- Top of a bench vibration isolation table, and the mass that its springs work against.
- Carries an unfastened instrument of 25 N up to 130 N near the middle, on a base up to 300 x 240 mm. The top must be unbroken, flat within 0.1 mm and proof against isopropanol.
- Datum: centre of the underside. Four feet, 55 mm across, sit flat at (±143, ±103) mm.
- On each foot's axis a threaded metal insert enters the slab: shank 11.8 mm across and 20 mm long, with a 14.5 mm collar that stays on the underside.
- Each foot has two pegs, 5.5 mm across and 3 mm high with a 0.5 mm radius round the root, 19 mm either side of its axis along the length. They push sideways with up to 53 N.
- The feet together give 125 N/mm and weigh 0.3 kg. Bounce with 25 N on top: under 19 Hz.
- Room: 400 x 320 mm, 41 mm high. Mass: 9.7 kg at most.
- 1,000 a year.

Mass, flatness and a surface that needs no coating point to granite, sawn to plate, sized and drilled wet with diamond tools, then ground and polished. At 360 x 280 x 30 mm it weighs 8.0 kg. With the feet and a 25 N instrument, which is 2.5 kg, that gives √(125,000 / 10.8) / 2π = 17.1 Hz. A 20 mm plate would come to 19.7 Hz.

Stone takes no useful thread, so the inserts are bonded into blind holes of 12.2 x 21 mm. That leaves 0.2 mm of epoxy round the shank, 1 mm beyond its end and 9 mm of stone under the top face.

The peg holes are 6 mm across and 5 mm deep, so the pegs cannot bottom and hold the feet off the stone. Their mouths are countersunk to 7.5 mm to clear the radius round the pegs' roots.

Sharp stone edges chip. The top edges have 2 mm chamfers, and the upright and lower edges 1 mm. The top is ground flat to 0.05 mm.

CAD program (build123d, mm):

```python
"""Slab. Polished granite, its top ground flat to 0.05 and every edge eased; its underside is z = 0."""

from build123d import *

SLAB_L, SLAB_W, SLAB_T = 360, 280, 30
TOP_CHAMFER = 2
EDGE_CHAMFER = 1  # upright and lower edges
FOOT_INSET = 37  # from each edge to a foot's axis
CORNERS = [(-1, -1), (1, -1), (1, 1), (-1, 1)]
FEET = [(i * (SLAB_L / 2 - FOOT_INSET), j * (SLAB_W / 2 - FOOT_INSET)) for i, j in CORNERS]
SOCKET_D, SOCKET_DEPTH = 12.2, 21  # blind holes for the inserts and their epoxy
PEG_HOLE_D, PEG_HOLE_DEPTH, PEG_MOUTH_D = 6, 5, 7.5
PEGS = 2
PEG_CIRCLE = 38
ON_BASE = (Align.CENTER, Align.CENTER, Align.MIN)


def at_feet(z, flipped=False):
    return [Location((x, y, z), (180 if flipped else 0, 0, 0)) for x, y in FEET]


with BuildPart() as slab:
    Box(SLAB_L, SLAB_W, SLAB_T, align=ON_BASE)
    chamfer(slab.edges().group_by(Axis.Z)[-1], TOP_CHAMFER)
    chamfer(slab.edges().group_by(Axis.Z)[0], EDGE_CHAMFER)
    with BuildSketch() as plan:
        Rectangle(SLAB_L, SLAB_W)
        chamfer(plan.vertices(), EDGE_CHAMFER)
    extrude(amount=SLAB_T, mode=Mode.INTERSECT)
    with Locations(*FEET):
        Cylinder(SOCKET_D / 2, SOCKET_DEPTH, align=ON_BASE, mode=Mode.SUBTRACT)
    with Locations(*at_feet(0, flipped=True)), PolarLocations(PEG_CIRCLE / 2, PEGS):
        CounterSinkHole(PEG_HOLE_D / 2, PEG_MOUTH_D / 2, PEG_HOLE_DEPTH, 90)

result = slab.part
```
